- Main frame of a wafer lift: ties foot, vertical ball slide and lead screw together.
- Datum: screw axis x = y = 0, foot's top z = 0, y rearward; mm.
- Foot: M5 at x ±12.5, 3 mm dowels at x ±24, all at y 57.5.
- Slide's back on y = 52: M4 at x ±20, z 31 and 61; 3 mm dowels at x ±20, z 46.
- Moving slide half, with the plate on it, reaches z 91, y 21 to 46.5.
- Two bearings, 15 across, z 97.5 to 107.5. Cap below, on z = 100: four M3 on a 23 circle, at 45 degrees to x.
- Head above, on z = 109: four M4 with 6 mm sleeves at x ±19.5, y 9 and 53.
- M4 for stop bracket (x -22.25, y -16.5 and 2.5) and rear plate (x 0 and -19.5, z 9; x -19.5, z 69).
- Guard on x = 27: M3 at y 57.5, z 9 and 89.
- Sensor plate on y = -21.5, z 104: M3 at x 5.2 and 23.8, 2 mm pins at x 9.5 and 19.5.
- Screw pull 150 N, 1,100 N in a jam.
- Cleanroom air; light. 400 a year.

The slide needs a wall behind it and the bearings need a roof over it, so the column is an inverted L. It is milled from 6061, which keeps it near 0.28 kg. The L is cut from one side at full depth, so the slide's seat is a single cut.

The wall is 11 mm thick. 150 N at 57.5 mm from its middle gives 8.6 N m, or about 11 MPa across the slide's counterbores. In a jam that rises to about 80 MPa, still well under the alloy's 276.

The roof is 9 mm thick and grows to 13 toward the wall, with 10.5 mm radii that stay clear of the slide at the top of its travel. The bearing bore goes in 7.5 mm from below and leaves a 1.5 mm lip as the upper seat.

The foot's threads start 6.5 mm deep, so those screws have length to stretch and keep their clamp. Shallow 6 mm seats hold the head's sleeves in line with the bearing bore.

The model, in FreeCAD:

```python
"""Column."""

import math
import FreeCAD as App
import Part
from FreeCAD import Vector

UP = Vector(0, 0, 1)
DOWN = Vector(0, 0, -1)
LEFT = Vector(-1, 0, 0)
BACK = Vector(0, 1, 0)
FRONT = Vector(0, -1, 0)
SIDES = (-1, 1)
PITCH = {2: 0.4, 2.5: 0.45, 3: 0.5, 4: 0.7, 5: 0.8, 6: 0.75, 15: 1}  # M6 and M15 are fine threads
CLEAR = {2: 2.4, 2.5: 2.9, 3: 3.4, 4: 4.5, 5: 5.5, 6: 6.6}
COUNTERBORE = {2.5: (5, 2.7), 3: (6, 3.3), 4: (8, 4.4), 5: (9.5, 5.3)}
LEAD_IN, SLIP, PIN_FIT = 0.3, 0.02, 0.01
FOOT_T = 9
FOOT_SCREW_X = 12.5
FOOT_DOWEL_X = 24
DOWEL_D = 3
DOWEL_L = 8
FOOT_SCREW_RELIEF, FOOT_THREAD_END = 6.5, 18  # the column's threads start deep, so that the foot's screws stretch over two diameters
COLUMN_W, COLUMN_H, COLUMN_FRONT, WALL_FRONT, WALL_BACK = 54, 109, -21.5, 52, 63
ROOF_T, HAUNCH_T, HAUNCH_Y, HAUNCH_R = 9, 13, 24, 10.5
WALL_Y, WALL_T = (WALL_FRONT + WALL_BACK) / 2, WALL_BACK - WALL_FRONT
COLUMN_TOP = FOOT_T + COLUMN_H
ROOF_Z = COLUMN_TOP - ROOF_T
REAR_SCREWS = [(-19.5, 69), (-19.5, 9), (0, 9)]
THUMB_Z = (9, 89)
STROKE = 30
CARRIAGE_Z = 10
SLIDE_L = 60
TABLE_HOLES = (40, 30)
SLIDE_DOWEL_SPAN = 40
TABLE_Z = CARRIAGE_Z + STROKE / 2
STOP_OUT = -26
STOP_T = 7.5
STOP_Y = -7
STOP_FIXINGS = [(STOP_OUT + STOP_T / 2, STOP_Y + s * 9.5) for s in SIDES]
SCREW_Z = 48
JOURNAL_Z = 58.5
THRUST_D = 15
THRUST_W = 5
THRUST_LIP_D = 12.5
CAP_SCREW_R = 11.5
THRUST_Z = SCREW_Z + JOURNAL_Z
PIN_D = 2
SLEEVE_D = 6
SLEEVE_SEAT = 2
MOUNTS = [(s * 19.5, y) for y in (9, 53) for s in SIDES]
SENSOR_X = 14.5
SENSOR_Z = 65.5
SENSOR_T = 3
SENSOR_SCREW_X = 9.3
SENSOR_PIN_X = 5
SENSOR_SCREW_Z = 47.5
SENSOR_PIN_L = 8


def grid(width, height, x=0, y=0):
    return [(x + a * width / 2, y + b * height / 2) for b in SIDES for a in SIDES]


def polar(radius, count, start):
    return [(radius * math.cos(a), radius * math.sin(a)) for a in (math.radians(start + k * 360 / count) for k in range(count))]


class Holes:
    """Like holes, from their mouths along one way. Depth is that of the thread or the fit."""

    def __init__(self, name, at, along, d, depth, kind="drilled", through=True, counterbore=()):
        self.name = name
        self.at = [Vector(*p) for p in at]
        self.along = along
        self.d = d
        self.depth = depth
        self.kind = kind  # or tapped, reamed, or flat at the bottom
        self.through = through
        self.counterbore = counterbore

    @property
    def drill_d(self):
        return round(self.d - PITCH[self.d], 2) if self.kind == "tapped" else round(self.d - 0.2, 1) if self.kind == "reamed" else self.d

    @property
    def drill_depth(self):
        return self.depth + (2 * PITCH[self.d] if self.kind == "tapped" else 0.6 if self.kind == "reamed" else 0)

    @property
    def point(self):
        return self.drill_d / 2 / math.tan(math.radians(59))


def cut_holes(shape, groups):
    for holes in groups:
        along = holes.along
        for at in holes.at:
            shape = shape.cut(Part.makeCylinder(holes.d / 2, holes.depth, at, along))
            if holes.counterbore:
                shape = shape.cut(Part.makeCylinder(holes.counterbore[0] / 2, holes.counterbore[1], at, along))
            if holes.kind == "reamed":
                shape = shape.cut(Part.makeCone(holes.d / 2 + LEAD_IN, holes.d / 2, LEAD_IN, at, along))
            if not holes.through:
                shape = shape.cut(Part.makeCylinder(holes.drill_d / 2, holes.drill_depth, at, along))
                shape = shape.cut(Part.makeCone(holes.drill_d / 2, 0, holes.point, at + along * holes.drill_depth, along))
    return shape


FOOT_SCREWS = [(s * FOOT_SCREW_X, WALL_Y) for s in SIDES]
FOOT_DOWELS = [(s * FOOT_DOWEL_X, WALL_Y) for s in SIDES]
CAP_SCREWS = polar(CAP_SCREW_R, 4, 45)
TABLE_SCREWS = grid(*TABLE_HOLES, y=SLIDE_L / 2)
TABLE_DOWELS = [(s * SLIDE_DOWEL_SPAN / 2, SLIDE_L / 2) for s in SIDES]
THRUST_SEAT = THRUST_Z + 2 * THRUST_W - ROOF_Z
SENSOR_LEVEL = SENSOR_Z + SENSOR_SCREW_Z - FOOT_T
COLUMN_HOLES = [
    Holes("front mount screws", [(*p, COLUMN_H) for p in MOUNTS[:2]], DOWN, 4, ROOF_T, "tapped"),
    Holes("rear mount screws", [(*p, COLUMN_H) for p in MOUNTS[2:]], DOWN, 4, 10, "tapped", False),
    Holes("stop bracket screws", [(*p, COLUMN_H) for p in STOP_FIXINGS], DOWN, 4, ROOF_T, "tapped"),
    Holes("cap screws", [(*p, COLUMN_H) for p in CAP_SCREWS], DOWN, CLEAR[3], ROOF_T, counterbore=COUNTERBORE[3]),
    Holes("lead screw passage", [(0, 0, COLUMN_H)], DOWN, THRUST_LIP_D, ROOF_T),
    Holes("foot screws", [(*p, 0) for p in FOOT_SCREWS], UP, 5, FOOT_THREAD_END, "tapped", False, (CLEAR[5], FOOT_SCREW_RELIEF)),
    Holes("foot dowels", [(*p, 0) for p in FOOT_DOWELS], UP, DOWEL_D - SLIP, DOWEL_L / 2, "reamed", False),
    Holes("slide screws", [(x, WALL_BACK, TABLE_Z - FOOT_T + z) for x, z in TABLE_SCREWS], FRONT, CLEAR[4], WALL_T, counterbore=COUNTERBORE[4]),
    Holes("slide dowels", [(x, WALL_BACK, TABLE_Z - FOOT_T + z) for x, z in TABLE_DOWELS], FRONT, DOWEL_D - SLIP, WALL_T, "reamed"),
    Holes("rear plate screws", [(x, WALL_BACK, z) for x, z in REAR_SCREWS], FRONT, 4, WALL_T, "tapped"),
    Holes("thumbscrews", [(COLUMN_W / 2, WALL_Y, z) for z in THUMB_Z], LEFT, 3, 7, "tapped", False),
    Holes("sensor plate screws", [(SENSOR_X + s * SENSOR_SCREW_X, COLUMN_FRONT, SENSOR_LEVEL) for s in SIDES], BACK, 3, 7, "tapped", False),
    Holes("sensor plate pins", [(SENSOR_X + s * SENSOR_PIN_X, COLUMN_FRONT, SENSOR_LEVEL) for s in SIDES], BACK, PIN_D - PIN_FIT, SENSOR_PIN_L - SENSOR_T, "reamed", False),
]

roof, haunch = COLUMN_H - ROOF_T, COLUMN_H - HAUNCH_T
run_out = math.sqrt(HAUNCH_R ** 2 - (HAUNCH_R - roof + haunch) ** 2)


def side_point(y, z):
    return Vector(-COLUMN_W / 2, y, z)


half_turn = math.asin(run_out / HAUNCH_R) / 2
run_out_start = side_point(HAUNCH_Y - run_out, roof)
run_out_middle = side_point(HAUNCH_Y - run_out + HAUNCH_R * math.sin(half_turn), roof - HAUNCH_R + HAUNCH_R * math.cos(half_turn))
run_out_end = side_point(HAUNCH_Y, haunch)
fillet_start = side_point(WALL_FRONT - HAUNCH_R, haunch)
fillet_inset = HAUNCH_R * (1 - math.sqrt(0.5))
fillet_middle = side_point(WALL_FRONT - fillet_inset, haunch - fillet_inset)
fillet_end = side_point(WALL_FRONT, haunch - HAUNCH_R)

outline = Part.makePolygon([
    fillet_end, side_point(WALL_FRONT, 0), side_point(WALL_BACK, 0), side_point(WALL_BACK, COLUMN_H),
    side_point(COLUMN_FRONT, COLUMN_H), side_point(COLUMN_FRONT, roof), run_out_start,
])
side = Part.Wire(outline.Edges + [
    Part.Arc(run_out_start, run_out_middle, run_out_end).toShape(),
    Part.LineSegment(run_out_end, fillet_start).toShape(),
    Part.Arc(fillet_start, fillet_middle, fillet_end).toShape(),
])
column = Part.Face(side).extrude(Vector(COLUMN_W, 0, 0))
column = cut_holes(column, [
    *COLUMN_HOLES,
    Holes("bearing seat 15 H7", [(0, 0, roof)], UP, THRUST_D, THRUST_SEAT, "reamed"),
    Holes("sleeve seats", [(*p, COLUMN_H) for p in MOUNTS], DOWN, SLEEVE_D, SLEEVE_SEAT, "reamed"),
])

result = column.removeSplitter()
Part.show(result)
```
